On the right side of a toy astronaut's round belly we want a dark, ribbed panel that also hides part of the body's seam. Measure from the centre of the belly, a ball of 36.5 mm radius whose wall turns into a cone, leaning in by 5°, from 3.2 mm up. The seam is the upright crosswise plane through that centre. In it, 0.7 mm below centre, is a slot 3.2 mm fore and aft by 2.2 mm high, through a 1.8 mm wall. It goes on the front shell, which then closes straight backward onto the rear one.

Keep clear of the shoulder pad (radius 11.8 mm, centred 15.9 mm up the seam), the belt (up to 8.15 mm below centre), a belt loop (5.2 mm either side of the seam, up to 4.3 mm below centre), a second loop (from 17 mm ahead of the seam, up to 6.1 mm below centre) and a chest panel, which below centre ends 28.6 mm ahead and whose lower edge bows up from (29 ahead, 2 up) through (21, 7) to (13, 10). Yearly: 200,000.

The dark colour comes from the plastic itself, so this is a black ABS moulding, drawn straight out sideways. It follows the belly with 0.05 mm left for cement.

The ribs repeat every 1.8 mm and are 0.35 mm deep, which leaves about 0.95 mm of wall in the valleys and 1.3 mm at the crests near the seam. Toward the chest the wall grows to about 1.5 and 1.85 mm; at the tail's rear edge it thins to about 0.6 and 1 mm. They slope by 11° for looks.

A tab of 3 by 2 mm enters the seam slot. While the cement dries only the front half of the slot is there, so the tab sets the panel's height and stops it going forward, but lets it slip back or turn. A gluing nest must hold it level and forward against the slot's end: more than 0.1 mm back, the tab would meet the rear shell and keep the body from closing. The panel runs on for 4 mm behind the seam to cover it. There its inside is straight fore and aft instead of following the ball, so the tail slides over the rear shell as the body closes.

Under the shoulder the top edge is an arc of 12.1 mm radius, 0.3 mm clear of the pad; ahead of that it falls away below the chest panel. The lower edge stays 0.45 mm above the belt and steps over both loops, the one on the seam with 0.2 mm to spare.

CAD program (OpenSCAD, mm):

```openscad
// Right flank panel. The origin lies 72.4 mm below the belly's centre; Z is up, -Y ahead and -X the toy's right.

$fn = 180;

FAR = 120;
WALL = 1.8;
GLUE_GAP = 0.05;
BELLY = [0, 0, 72.4];
BELLY_R = 36.5;
CHEST_LEAN = 5;
NECK_Z = 103;
PANEL_T = 1.1;
FLANK_PANEL = [
    [-28.4, 67], [-17.1, 67.4], [-16.7, 64.7], [-5.8, 64.7], [-5.4, 68.3], [4, 68.3], [4, 76.2],
    each arc([0, 76.2], [-10.3, 81.9], 12.1),
    [-12.5, 81.9], [-16.5, 80.9], [-21.2, 79], [-25, 76.8], [-28.7, 74]
];  // y, z
FLANK_RIB_PITCH = 1.8;
FLANK_RIB_SLOPE = 11;
FLANK_TAB_Z = 71.7;


// The points of an arc from a to b that turns right.
function arc(a, b, r, steps = 16) =
    let (
        d = b - a,
        c = (a + b) / 2 + [d[1], -d[0]] / norm(d) * sqrt(r * r - d * d / 4),
        start = atan2(a[1] - c[1], a[0] - c[0]),
        sweep = 2 * asin(norm(d) / 2 / r)
    )
    [
        a,
        for (i = [1 : steps - 1])
            let (t = start - sweep * i / steps)
            c + r * [cos(t), sin(t)],
        b
    ];

function on_ball(r, x) = sqrt(r * r - x * x);


// The round belly and the tapering chest.
module trunk(grow = 0) {
    r = BELLY_R + grow;
    knee_r = r * cos(CHEST_LEAN);
    knee_z = BELLY[2] + r * sin(CHEST_LEAN);
    rotate_extrude()
        polygon([
            for (a = [0 : 38])
                let (t = -90 + (90 + CHEST_LEAN) * a / 38)
                [a == 0 ? 0 : r * cos(t), BELLY[2] + r * sin(t)],
            [knee_r - (NECK_Z - knee_z) * tan(CHEST_LEAN), NECK_Z],
            [0, NECK_Z]
        ]);
}

module ribbed_body() {
    r = BELLY_R + PANEL_T + 0.2;
    ribs = [
        for (k = [-5 : 8])
            let (
                z = k * FLANK_RIB_PITCH,
                top = z < 4 ? on_ball(r, z) : on_ball(r, 4) - (z - 4) * tan(CHEST_LEAN)
            )
            each [
                [top + 0.05, z - 0.35],
                [top + 0.05, z + 0.35],
                [top - 0.3, z + FLANK_RIB_PITCH / 2]
            ]
    ];
    translate(BELLY)
        rotate([FLANK_RIB_SLOPE, 0, 0])
            rotate_extrude()
                polygon([[0, -12], [r - 4, -12], each ribs, [r - 4, 18], [0, 18]]);
}

module left_flank_panel() {
    intersection() {
        difference() {
            ribbed_body();
            trunk(GLUE_GAP);
            // slides over the rear shell
            translate(BELLY)
                rotate([-90, 0, 0])
                    cylinder(r = BELLY_R + 2 * GLUE_GAP, h = 6);
        }
        translate([15, 0, 0])
            rotate([90, 0, 90])
                linear_extrude(30)
                    polygon(FLANK_PANEL);
    }
    // tab in the seam
    translate([BELLY_R - WALL - 0.4, -1.5, FLANK_TAB_Z - 1])
        cube([WALL + 0.9, 3, 2]);
}

mirror([1, 0, 0])
    left_flank_panel();
```
